Design the stiff core of an animal figure's lower jaw, which carries the soft jaw and takes the bite back to the hinge. Two 4 mm steel hinge plates, with outer faces 83 mm apart, reach 52 mm ahead of the hinge axis and offer a 20 mm deep edge zone centred 12 mm below it; the soft jaw ends 370 mm ahead, and 285 mm ahead it is 156 mm wide. Only one plate is driven, by a crank that gives 17.4 N m in mid stroke and 47 N m at 1° before the end of closing, and the number needed is 20 a year.

Since one plate is driven, one arm may have to carry the whole bite. In mid stroke, with the bite at the jaw's tip, its root sees 17.4 × (370 − 52) / 370 = 15 N m. In 12 mm rod that is 15,000 / 170 = 88 MPa. An 8 mm rod would see 298 MPa and yield, as S235 gives way at 235 MPa.

Near the end of closing the 12 mm rod falls short too, as the drive's pushrod is stiff. Something hard caught at the tip 1° before the end brings 47 × 318 / 370 = 40.4 N m, or 238 MPa, and the torque still rises from there, so a thicker rod is no sure cure. The drive's designer is therefore asked for a sprung pushrod that holds the torque to 30 N m over the last 3° of closing. On the jaw's 100 mm lever that means giving way at no more than 30 / 0.1 = 300 N of pull, and lengthening by 100 × sin 3° = 5.2 mm. The root then sees 25.8 N m, or 152 MPa, and the bow can stay at 12 mm. The drive doesn't have this sprung pushrod yet, and must get it before the bow is made.

The part is a single U, bent from rod in one plane 12 mm below the hinge axis. Its ends lie straight against the outer faces of the plates, from 22 mm ahead of the axis, with 30 mm of overlap to weld. From there the arms close in from 95 to 56 mm between centrelines at the nose, 285 mm ahead, which leaves plenty of soft material round them. All four bends have a radius of 24 mm, twice the rod, so one bending tool serves.

CAD program (build123d, mm):

```python
"""Jaw bow."""

import math
from build123d import *

PLATE = 4
JAW_ROD = 12
JAW_ROD_Z = -12
BUSH_FLANGE = 2
BARREL = 70
FORK_IN = BARREL / 2 + BUSH_FLANGE + 0.5
FORK_OUT = FORK_IN + PLATE


def arch(points):
    """The points of a half arch and of its mirror image."""
    return [(x, -y) for x, y in points[:0:-1]] + points


def bends(path):
    """For each corner: where its arc starts, its middle, where it ends, its angle and its radius."""
    for (a, _), (b, r), (c, _) in zip(path, path[1:], path[2:]):
        u, v = (b - a).normalized(), (c - b).normalized()
        half = math.radians(u.get_angle(v)) / 2
        yield b - u * r * math.tan(half), b + (v - u).normalized() * r * (1 / math.cos(half) - 1), b + v * r * math.tan(half), math.degrees(2 * half), r


def rod_line(path):
    with BuildLine(mode=Mode.PRIVATE) as line:
        at = path[0][0]
        for start, middle, end, _, _ in bends(path):
            Line(at, start)
            ThreePointArc(start, middle, at := end)
        Line(at, path[-1][0])
    return line.wire()


JAW_BOW = [(Vector(x, y, JAW_ROD_Z), 2 * JAW_ROD) for x, y in arch([(0, 0), (-285, 28), (-64, FORK_OUT + JAW_ROD / 2), (-22, FORK_OUT + JAW_ROD / 2)]) if x]
path = JAW_BOW
d = JAW_ROD

with BuildPart() as bent:
    with BuildSketch(Plane(path[0][0], z_dir=path[1][0] - path[0][0])):
        Circle(d / 2)
    sweep(path=rod_line(path))

result = bent.part
```
